The turret carries a welding robot's arm round a vertical axis, on a reducer case with a 182 mm spigot and twelve M8 on a 204 mm circle. Heights count from that joint, X forward, Y left. A motor (110 mm pilot, four M8 on 145 mm) stands at height 76, 75 mm off the axis and 110° round from X. The gear that it drives needs a 78 mm bearing seat from height 25 and a 55 mm seal from 37, both on the axis. The arm's own axis runs along Y at X 150, height 168: a reducer carrier, 118 mm across with nine M10 on 84 mm, seats at Y −20, and a motor of the same size at Y 12. Arm and load weigh about 70 kg; peak torques are 1,417 N m about the arm's axis and 1,225 N m about the vertical. Cables rise through a 45 mm tube on the upright axis and leave by a 46 mm rubber bung at Y −10, height 76; their guard stands on two M6 at X ±36, Y −68, height 41. A stop dog 24 mm wide, on two M6 at X −113, heights 12 and 29, ends the turret's travel. The arm swings from −90° to 160°, counted from upright, between two buffers on M12 screws, seated at Y −47 and 104 mm from its axis. Cranes lift the whole robot, 147 kg, by it. Dusty shops; 1,500 a year.

A drum, an upright cheek and a motor platform have to be one stiff piece, and 1,500 a year pays for a pattern. So it is sand-cast in A356 over a core and then milled.

The reducer pilot, bearing seat and seal seat are all bored from below, so one setting can keep them on one axis.

The cheek takes the arm's reducer on one side and its motor on the other. Between the carrier's seat at Y −20 and the floor of the motor's pilot at Y 6, 26 mm of metal is left. The nine M10 heads are sunk 11 mm into it from the motor's side. That leaves 15 mm under them, and the 10 mm heads stay clear of the motor, which goes on afterwards.

Round that motor the cheek rises as a rim, mostly 8 to 13 mm thick, which stiffens the plate. The pocket opens toward the motor with 2° of draft, so the mould releases it. Two M10 threads, one in front and one behind, take lifting eyes.

CAD program (CadQuery, mm):

```python
"""Turret. Z counts from the floor: the reducer joint, the brief's height 0, lies at Z 282. J1 is the upright axis, J2 the arm's."""

import math
import cadquery as cq

X = cq.Vector(1, 0, 0)
Y = cq.Vector(0, 1, 0)
Z = cq.Vector(0, 0, 1)
SHOULDER_X = 150
SHOULDER_Z = 450
J2_RANGE = (-90, 160)
DRAFT, STOCK, EDGE_R = 1.5, 3, 3
LEAD = 0.5
GROOVE_W, GROOVE_DEPTH = 2.7, 1.6  # squeezes an O-ring of 2 mm cord by 20%
BUFFER_D = 25
OVERRUN = 1.5
GAUGE_D = 6
BASE_H = 230
TURRET_R, TURRET_Z, J1_SEAT_Z, J1_MOTOR_ANGLE = 134, 282, 358, 110
CHEEK_Y, RIM_Y, J2_SEAT_Y = -25, 35, 12
EYE_D, EYE_L, EYES = 10, 17, [cq.Vector(196, 0, 538), cq.Vector(-166, -30, 317)]  # slung from both, a sling on each side of the arm, with the arm leaning 30 degrees back and the forearm pointing 30 degrees down
CHEEK = [(232, 518), (216, 535), (90, 535), (68, 513), (68, 360), (50, 325), (50, 286), (152, 286), (232, 392)]
CHEEK_POCKET = [(220, 512), (210, 522), (93, 522), (80, 509), (80, 306), (151, 306), (220, 394)]
J1_MODULE, J1_PINION_TEETH, J1_WHEEL_TEETH = 1.5, 23, 77
J1_BEARING_Z = 307
J1_SEAL_Z = 319
TUBE_D = 45
BUNG_D = 46
BUNG_T = 12
BUNG_Y = -10
GUARD_Y = -40
GUARD_Z = 323
GUARD_HALF = 46
DOG_X, DOG_T, DOG_Z = -113, 20, (BASE_H + 2, 322)
DOG_W = 24
J2_FACE_Y = -68
J2_LUG_HALF_ANGLE, J2_LUG_BUFFER_R, J2_LUG_PAD = 26, 104, -47  # pad: the Y of the seat of the lug's buffers
LARGE_PILOT, LARGE_PCD = 110, 145
J2_RV_CARRIER, J2_RV_LENGTH = 118, 48
J1_RV_D = 222
J1_RV_SPIGOT = 182
B6812 = (60, 78, 10)
J1_SEAL = (TUBE_D, 55, 7)
J1_WAVE_FITTED = 2
PITCH = {6: 1, 8: 1.25, 10: 1.5, 12: 1.75}


def face(at, up):
    return cq.Plane(at, Y if abs(up.x) > 0.9 else X, up)


def around(at, up, pcd, count, start=0):
    angles = [math.radians(start + k * 360 / count) for k in range(count)]
    return [face(at, up).toWorldCoords((pcd / 2 * math.cos(a), pcd / 2 * math.sin(a))) for a in angles]


def outline(points, radius=0):
    """A polygon with rounded corners."""
    sketch = cq.Sketch().polygon([*points, points[0]])
    return sketch.vertices().fillet(radius).reset() if radius else sketch


def oblong(u0, u1, v0, v1, radius=0):
    return outline([(u0, v0), (u1, v0), (u1, v1), (u0, v1)], radius)


def disc(d, u=0, v=0):
    return cq.Sketch().push([(u, v)]).circle(d / 2).reset()


def drafted(sketch, height, edge=EDGE_R, draft=DRAFT):
    """A pad that narrows upward, with a rounded top edge."""
    pad = cq.Workplane("XY").placeSketch(sketch).extrude(height, taper=draft)
    return pad.faces(">Z").edges().fillet(edge) if edge else pad


def slab(sketch, y0, y1, parting=0, edge=EDGE_R, draft=DRAFT):
    """An XZ outline on the parting plane, drawn with draft to y0 and to y1."""
    body = cq.Workplane("XY")
    if y0 < parting:
        body = body.union(drafted(sketch, parting - y0, edge * (parting - y0 > edge), draft))
    if y1 > parting:
        body = body.union(drafted(sketch, y1 - parting, edge * (y1 - parting > edge), draft).mirror("XY"))
    return body.rotate((0, 0, 0), (1, 0, 0), 90).translate((0, parting, 0))


def hollow(sketch, floor, mouth, edge=EDGE_R, draft=2):
    """A cast pocket along Y, whose floor has the XZ outline and whose walls open toward the mouth."""
    wide = sketch.wires().val().offset2D(abs(mouth - floor) * math.tan(math.radians(draft)))[0]
    return slab(cq.Sketch().face(wide), min(floor, mouth), max(floor, mouth), mouth, edge, draft)


def corners(body, inside=True):
    """The sharp inside or outside edges of a casting."""
    solid = body.solids().val()
    found = []
    for edge in solid.Edges():
        middle = edge.positionAt(0.5)
        sides = [side.normalAt(middle) for side in edge.ancestors(solid, "Face").Faces()]
        if len(sides) > 1 and math.degrees(sides[0].getAngle(sides[1])) > 20:
            if solid.isInside(middle + (sides[0] - sides[1]).normalized() * 0.3) == inside:
                found.append(edge)
    return found


def turn(section):
    """A solid turned about Z from its (r, z) corners."""
    return cq.Workplane("XZ").polyline(section).close().revolve(360, (0, 0, 0), (0, 1, 0))


def turned_cuts(section, spots, up):
    """Like turned cutters, with their mouths at spots."""
    tool = turn(section).val()
    return cq.Workplane("XY").newObject([tool.moved(cq.Location(face(p, up))) for p in spots])


def seat(at, up, d, depth, lead=LEAD):
    """A bore, with a lead-in chamfer."""
    mouth = [(d / 2, -lead)] * bool(lead) + [(d / 2 + lead, 0)]
    return turned_cuts([(0, -depth), (d / 2, -depth), *mouth, (0, 0)], [at], up)


def pocket(at, up, w, h, r, depth):
    return cq.Workplane(face(at, up)).placeSketch(oblong(-w / 2, w / 2, -h / 2, h / 2, r)).extrude(-depth)


def flat(spots, up, d, depth):
    return turned_cuts([(0, -depth), (d / 2, -depth), (d / 2, 0), (0, 0)], spots, up)


def drill(spots, up, d, depth):
    point = d / 2 / math.tan(math.radians(59))
    return turned_cuts([(0, -depth - point), (d / 2, -depth), (d / 2, 0), (0, 0)], spots, up)


def tap(spots, up, d, depth, pitch=None):
    pitch = pitch or PITCH[d]
    core, deep = round(d - pitch + 0.001, 1) / 2, depth + 2 * pitch
    point = core / math.tan(math.radians(59))
    section = [(0, -deep - point), (core, -deep), (core, -depth), (d / 2, -depth), (d / 2, 0), (0, 0)]
    return turned_cuts(section, spots, up)


def gauge_hole(at, up, depth):
    return drill([at], up, GAUGE_D, depth + 1)


def port(at, up, d, pitch, way, way_d=6):
    """A spot-faced, tapped port, and the drilled way behind it."""
    return [flat([at + up * 2], up, d + 6, 2), tap([at], up, d, 10, pitch), drill([at], up, way_d, way)]


def about_y(r, y, angle):
    """A point at a radius from the Y axis, its angle counted from +Z."""
    return cq.Vector(r * math.sin(math.radians(angle)), y, r * math.cos(math.radians(angle)))


J1_CENTRES = J1_MODULE * (J1_PINION_TEETH + J1_WHEEL_TEETH) / 2
J1_MOTOR = cq.Vector(
    J1_CENTRES * math.cos(math.radians(J1_MOTOR_ANGLE)), J1_CENTRES * math.sin(math.radians(J1_MOTOR_ANGLE)), J1_SEAT_Z
)
J2_AT = cq.Vector(SHOULDER_X, 0, SHOULDER_Z)
J2_MOTOR = J2_AT + Y * J2_SEAT_Y
J2_FACE = Y * J2_FACE_Y

# Two screws whose sleeved heads stop the lug, which swings through J2_RANGE about Y, counted from +Z
BEYOND = J2_LUG_HALF_ANGLE + OVERRUN + math.degrees(math.asin(BUFFER_D / 2 / J2_LUG_BUFFER_R))
J2_BUFFERS = [J2_AT + about_y(J2_LUG_BUFFER_R, J2_LUG_PAD, a) for a in (J2_RANGE[0] - BEYOND, J2_RANGE[1] + BEYOND)]

J1_GAUGE = cq.Vector(123 * math.cos(math.radians(225)), 123 * math.sin(math.radians(225)), 0)
J2_GAUGE = about_y(91, J2_LUG_PAD, 180 + sum(J2_RANGE) / 2)
TURRET_PLUG = cq.Vector(-10, TURRET_R + 1, 315)
J2_PLUG = cq.Vector(141, -12, 534)
TURRET_PADS = [cq.Vector(x, TURRET_R - 1, 296) for x in (-50, 50)]
POCKET_BOSS, WITNESS_PAD = cq.Vector(185, 14, 374), cq.Vector(235, -8, SHOULDER_Z)
BUNG = cq.Vector(0, BUNG_Y, J1_SEAT_Z)

x, y = J1_MOTOR.x, J1_MOTOR.y

# Cheek
cheek = (
    slab(outline(CHEEK, 8), CHEEK_Y - STOCK, 70)
    .cut(
        cq.Workplane("YZ", origin=(105, 0, 0))
        .polyline([(70, 385), (RIM_Y, 480), (RIM_Y, 560), (90, 560), (90, 385)])
        .close()
        .extrude(140)
    )
    .cut(
        cq.Workplane("XY", origin=(0, 0, 270))
        .polyline([(30, RIM_Y), (105, RIM_Y), (125, 90), (30, 90)])
        .close()
        .extrude(290)
    )
)
cheek = (
    cheek.newObject(corners(cheek, inside=False))
    .fillet(2.5)
    .cut(hollow(outline(CHEEK_POCKET, 6), J2_SEAT_Y + STOCK, 80))
    .cut(hollow(outline([(83, 309), (148, 309), (202, 380), (83, 380)], 5), 6, 20))
    .union(slab(oblong(150, 212, 526, EYES[0].z + 2, 4), -16, 16))
    .union(slab(disc(16, POCKET_BOSS.x, POCKET_BOSS.z), 0, POCKET_BOSS.y, edge=1.5))
    .union(slab(oblong(226, WITNESS_PAD.x, SHOULDER_Z - 11, SHOULDER_Z + 11, 2.5), -18, 4, edge=1))
)

# Motor boss
boss = slab(oblong(x - 62, x + 62, 300, 350, 5), 0, y + 62, edge=0, draft=1.2).intersect(
    cq.Workplane("XY", origin=(0, 0, 290))
    .placeSketch(outline([(x - 64, -70), (x + 64, -70), (x + 60, y + 60), (x - 60, y + 60)], 59))
    .extrude(70)
)

# Casting
pad = TURRET_PADS[1]
half = [(pad.x + 14, 284), (pad.x + 14, 310), (pad.x - 14, 310), (pad.x - 14, 298)]
body = (
    turn([(0, 270), (TURRET_R, 270), (TURRET_R, 306), (112, 321), (0, 336)])
    .edges("%CIRCLE")
    .edges("not <Z")
    .fillet(8)
    .intersect(slab(oblong(-150, 150, TURRET_Z - 5, 350), -150, 150, edge=0, draft=1.2))
    .union(slab(outline([*half, *((-u, v) for u, v in reversed(half))], 5), 100, pad.y + 2, 100, 2))
)
body = (
    body.newObject(corners(body))
    .fillet(EDGE_R)
    .union(cheek.add(boss))
    .union(slab(oblong(x - 69, x + 69, J1_SEAT_Z - 17, J1_SEAT_Z + 5, 5), 0, y + 66, edge=1.5, draft=1.2))
)
under_flange = [
    e
    for e in corners(body)
    if J1_SEAT_Z - 18 < e.positionAt(0.5).z < J1_SEAT_Z and e.positionAt(0.5).x < x + 69
]
a, b = J2_BUFFERS
buffer_plan = (
    cq.Sketch()
    .push([((a.x + b.x) / 2, (a.z + b.z) / 2)])
    .slot(math.hypot(b.x - a.x, b.z - a.z), BUFFER_D + 3, math.degrees(math.atan2(b.z - a.z, b.x - a.x)))
    .reset()
)
body = (
    body.newObject(under_flange)
    .fillet(2)
    .union(slab(buffer_plan, a.y - STOCK, 0))
    .union(slab(oblong(DOG_X - DOG_T - 2, -100, TURRET_Z - 4, DOG_Z[1] + 1, 4), -38, 38))
    .union(slab(oblong(EYES[1].x - 16, -110, 289, EYES[1].z + STOCK, 4), EYES[1].y - 17, 0))
    .union(slab(oblong(-31, 31, 320, J1_SEAT_Z + 3, 4), BUNG_Y - BUNG_D / 2 - 5, 0, edge=1.5))
    .union(slab(disc(24, TURRET_PLUG.x, TURRET_PLUG.z), 100, TURRET_PLUG.y + 1, 100, 2))
)

# Cast room for the gears
room_r, room_top = (J1_RV_SPIGOT - 8) / 2, TURRET_Z + 2
room = turn(
    [
        (0, 270),
        (room_r - 3, 270),
        (room_r, 273),
        (room_r, room_top - 3),
        (room_r - 3, room_top),
        (63, room_top),
        (61, J1_BEARING_Z - STOCK),
        (0, J1_BEARING_Z - STOCK),
    ]
).union(cq.Workplane("XY", origin=(x, y, 296)).circle(25).extrude(76))
body = body.cut(room)

carrier_face = J2_AT + J2_FACE + Y * J2_RV_LENGTH
carrier_screws = around(carrier_face + Y * 26, Y, 84, 9)

TURRET_CUTS = [
    seat(Z * (TURRET_Z - 6), -Z, J1_RV_D + 3, 6, 0),  # reducer face
    seat(Z * TURRET_Z, -Z, J1_RV_SPIGOT, 6),  # reducer pilot
    seat(Z * (TURRET_Z + 6), -Z, 130, J1_BEARING_Z - TURRET_Z - 6, 0),  # gear room
    seat(Z * J1_BEARING_Z, -Z, B6812[1], B6812[2] + J1_WAVE_FITTED),  # bearing seat
    seat(Z * J1_SEAL_Z, -Z, J1_SEAL[1], J1_SEAL[2]),  # seal seat
    seat(Z * (J1_SEAL_Z + 7), -Z, TUBE_D + 3, 17, 0),  # tube way
    tap(around(Z * TURRET_Z, Z, 204, 12, 5), -Z, 8, 17),  # reducer screws
    pocket(J1_MOTOR + Z * 6, Z, 148, 156, 11, 6),  # J1 motor face
    seat(J1_MOTOR, Z, LARGE_PILOT, 6),  # J1 motor pilot
    seat(J1_MOTOR - Z * 60, Z, 42, 11, 0),  # pinion room
    pocket(BUNG + cq.Vector(0, -10, 4), Z, 76, 48, 11, 4),  # bung face
    seat(BUNG, Z, BUNG_D, BUNG_T),  # bung seat
    seat(BUNG - Z * BUNG_T, Z, BUNG_D - 3, 4, 0),  # cable exit
    pocket(cq.Vector(0, GUARD_Y - 32.5, GUARD_Z + 10), Z, 2 * GUARD_HALF + 6, 68, 5.5, 10),  # guard seat
    pocket(cq.Vector(EYES[1].x - 18, 0, 301), -X, DOG_W + 0.3, 76, 10.5, DOG_X - EYES[1].x + 18),  # dog slot
    tap([cq.Vector(DOG_X, 0, z) for z in (294, 311)], -X, 6, 14),  # dog screws
    tap(around(J1_MOTOR, Z, LARGE_PCD, 4, 45), Z, 8, 20),  # J1 motor screws
    tap([cq.Vector(u, GUARD_Y - 28, GUARD_Z) for u in (-36, 36)], Z, 6, 13),  # guard screws
    pocket(EYES[0] + cq.Vector(-15, 0, STOCK + 1), Z, 76, 44, 11, STOCK + 1),  # front eye pad
    seat(EYES[1] + Z * STOCK, Z, 34, STOCK, 0),  # rear eye pad
    tap(EYES, Z, EYE_D, EYE_L + 3),  # lifting eyes
    seat(J2_AT + Y * (CHEEK_Y - STOCK), -Y, 150, STOCK, 0),  # cheek face
    seat(J2_AT + Y * CHEEK_Y, -Y, J2_RV_CARRIER, 5),  # carrier pilot
    cq.Workplane(face(carrier_face, -Y)).circle(111 / 2).circle(111 / 2 - GROOVE_W).extrude(-GROOVE_DEPTH),  # carrier O-ring
    pocket(J2_MOTOR + Y * 7, Y, 133, 133, 11, 7),  # J2 motor face
    seat(J2_MOTOR, Y, LARGE_PILOT, 6),  # J2 motor pilot
    seat(J2_MOTOR - Y * 6, Y, 44, 27, 0),  # shaft way
    drill(carrier_screws, Y, 11, 26.5),  # carrier screws
    flat(carrier_screws, Y, 18, 11),
    tap(around(J2_MOTOR, Y, LARGE_PCD, 4, 45), Y, 8, 15),  # J2 motor screws
    *port(TURRET_PLUG, Y, 10, 1, 50),  # J1 grease port
    *port(J2_PLUG, Z, 10, 1, 67),  # J2 grease port
    flat([p + Y * 2 for p in TURRET_PADS], Y, 16, 2),  # cover pads
    tap(TURRET_PADS, Y, 8, 12),
    tap([POCKET_BOSS], Y, 6, 10),  # lead clamp boss
    pocket((a + b) * 0.5 - Y * STOCK, -Y, abs(a.x - b.x) + 32, abs(a.z - b.z) + 32, 11, STOCK),  # buffer seat
    tap(J2_BUFFERS, -Y, 12, 28),  # buffer screws
    gauge_hole(J1_GAUGE + Z * (TURRET_Z - 4), -Z, 38),  # mastering pins
    gauge_hole(J2_AT + J2_GAUGE, -Y, 10),
    drill([WITNESS_PAD + X * 0.5], X, 2, 1.5),  # zero mark: a dimple, which lines up with its mate across the joint when the axis is at zero
]

for tool in TURRET_CUTS:
    body = body.cut(tool)

result = body
```
